- The part joins a drone's 16 mm tube to its hinge. It serves four arms and two legs.
- Datum: pivot axis, midway between two sheets 22 mm apart.
- Pin: 4.95 mm on the pivot axis, thinner in the middle.
- Tube: ends 9 mm from the pivot. A 2.7 mm cross hole lies 24 mm out, in the folding direction.
- Three motor leads leave the tube toward the pivot and must pass it.
- On legs, a 6.5 mm button crosses the tube 16 mm out, parallel to the pivot.
- On legs, a plate 11 mm to the folding side stops the part; it reaches 10 mm past the pivot.
- Room: 33 mm round the pivot.
- Load: 20 N along the pivot's direction, 294 mm out.
- Folded by hand, outdoors. 12,000 a year.

At 12,000 a year one shape for arms and legs repays a mould, and PA6-GF30 runs well enough on a metal pin for folding by hand.

The sleeve is 21.8 mm high, which leaves 0.2 mm between the sheets. It forks into two ears with 13 mm between them, so the leads leave through a 10 mm hole and pass the pin. The ears stand about 17.5 mm apart, centre to centre. Without other support they see 5,880 / 17.5 = 336 N each, or about 16 MPa on the pin. They are cored undersize, then reamed in line to 5 mm.

The tube sits in a 16.1 mm socket that opens to 16.2 mm. Slits of 2 mm above and below let one cross screw pin and pinch it. A boss holds the lock nut. The slits end in a 6.8 mm hole, which also clears the legs' button.

The sides stand 11 mm from the axis and form the leg's stop. Slides form socket, fork, screw seat and nut pocket.

The model, in build123d:

```python
"""Pivot sleeve."""

import math
from build123d import *

CLEAR = 2.7
NUT_FLATS, NUT_HEIGHT = 5, 2.75
DRAFT = 1
TUBE_SEAT = 16.1
GAP = 22  # between the two sheets
CORNER_R = 1.2
PIVOT_BORE = 5
SLEEVE_HEIGHT, SLEEVE_WIDTH, SLEEVE_LENGTH = GAP - 0.2, 22, 31
SLEEVE_NOSE_R, SLEEVE_ROOT, SLEEVE_FORK, SLEEVE_SLIT = 6, 17, 13, 2
EAR_ROOT, EAR_FILLET, LEAD_HOLE_D = 8, 1, 10
SLEEVE_MOUTH = 16.2  # the socket narrows from this to TUBE_SEAT, and the cross screw pinches its slit part on the tube
SLEEVE_SECTION = [(12, 3), (5, 9.75)]
PAD_OUTLINE = [(-7, 6.5), (9, 6.5), (19, 5), (24, 2.5)]
TUBE_START, CROSS_X, CROSS_SPAN = 9, 24, 21.6
HEAD_SEAT_D, BOSS_D, BOSS_TOP = 5.5, 8.5, 12.4  # the boss traps the cross screw's lock nut
LOCK_R = 16
LOCK_CLEAR = 6.8
LOW = (Align.CENTER, Align.CENTER, Align.MIN)
ALONG_X = Rot(90, 0, 0) * Rot(0, 90, 0)  # a piece's z goes along x, its y upward


def about_x(half):
    return half + [(x, -y) for x, y in half[::-1]]


def about_y(half):
    return half + [(-x, y) for x, y in half[::-1]]


def whole(quarter):
    return about_x(about_y(quarter))


def rounded(points, radius=CORNER_R):
    """A polygon with round corners."""
    if sum(a[0] * b[1] - a[1] * b[0] for a, b in zip(points, points[1:] + points[:1])) < 0:
        points = points[::-1]
    with BuildSketch() as shape:
        Polygon(*points, align=None)
        fillet(shape.vertices(), radius)
    return shape.sketch


def from_top(x, y):
    """The mouth of a hole along y, entered from +y."""
    return Plane((x, y, 0), z_dir=(0, 1, 0))


def turned(profile):
    """A solid from its half section, as (radius, z)."""
    with BuildPart() as blank:
        with BuildSketch(Plane.XZ):
            Polygon(*profile, align=None)
        revolve(axis=Axis.Z)
    return blank.part


def sleeve_envelope():
    """The eight-sided barrel, with a pad above and below that bears on the sheets."""
    with BuildPart() as envelope:
        with BuildSketch(Plane.YZ):
            Polygon(*whole(SLEEVE_SECTION), align=None)
        extrude(amount=2 * SLEEVE_LENGTH, both=True)
        with BuildSketch():
            Polygon(*about_x(PAD_OUTLINE)[::-1], align=None)
        extrude(amount=SLEEVE_HEIGHT / 2, both=True)
    return envelope.part


def sleeve_socket(past=1):
    r, lead = SLEEVE_MOUTH / 2, 0.5
    return turned([(0, EAR_ROOT), (LEAD_HOLE_D / 2, EAR_ROOT), (LEAD_HOLE_D / 2, TUBE_START), (TUBE_SEAT / 2, TUBE_START), (r, SLEEVE_LENGTH - lead),
                   (r + lead, SLEEVE_LENGTH), (r + lead, SLEEVE_LENGTH + past), (0, SLEEVE_LENGTH + past)])


def sleeve_fork(depth=SLEEVE_LENGTH):
    """The gap between the ears: drafted, and round at their roots."""
    mouth = (EAR_ROOT - depth, SLEEVE_FORK / 2 + depth * math.tan(math.radians(DRAFT / 2)))
    with BuildPart() as fork:
        with BuildSketch(Plane.XZ):
            add(rounded(about_x([mouth, (EAR_ROOT, SLEEVE_FORK / 2)]), EAR_FILLET))
        extrude(amount=BOSS_TOP, both=True)
    return fork.part


def nut_pocket():
    with BuildPart() as pocket:
        with BuildSketch(Plane.XZ.offset(CROSS_SPAN / 2)):
            with Locations((CROSS_X, 0)):
                RegularPolygon((NUT_FLATS + 0.15) / 2, 6, major_radius=False)
        extrude(amount=NUT_HEIGHT)
    return pocket.part


bore = PIVOT_BORE

half, top = SLEEVE_WIDTH / 2, SLEEVE_HEIGHT / 2
root = Vector(EAR_ROOT, SLEEVE_ROOT / 2)
touch = Vector(SLEEVE_NOSE_R, 0).rotate(Axis.Z, math.degrees(math.atan2(root.Y, root.X) + math.acos(SLEEVE_NOSE_R / root.length)))
with BuildPart() as sleeve:
    with BuildSketch():
        with BuildLine():
            Polyline(*about_x([(touch.X, touch.Y), (root.X, root.Y), (root.X, half), (SLEEVE_LENGTH, half)]))
            ThreePointArc((touch.X, -touch.Y), (-SLEEVE_NOSE_R, 0), touch)
        make_face()
    extrude(amount=top, taper=DRAFT, dir=(0, 0, 1))
    mirror(about=Plane.XY)
    add(sleeve_envelope(), mode=Mode.INTERSECT)
    with Locations((CROSS_X, 0, 0)):
        Cylinder(BOSS_D / 2, BOSS_TOP, rotation=(90, 0, 0), align=LOW)
    add(sleeve_fork(), mode=Mode.SUBTRACT)
    add(ALONG_X * sleeve_socket(), mode=Mode.SUBTRACT)
    with BuildSketch():
        with Locations((SLEEVE_LENGTH, 0)):
            Rectangle(2 * (SLEEVE_LENGTH - LOCK_R), SLEEVE_SLIT)
        with Locations((LOCK_R, 0)):
            Circle(LOCK_CLEAR / 2)
    extrude(amount=top, both=True, mode=Mode.SUBTRACT)
    Hole(bore / 2)
    with Locations(from_top(CROSS_X, half)):
        CounterBoreHole(CLEAR / 2, HEAD_SEAT_D / 2, half - CROSS_SPAN / 2)
    add(nut_pocket(), mode=Mode.SUBTRACT)

result = sleeve.part
```
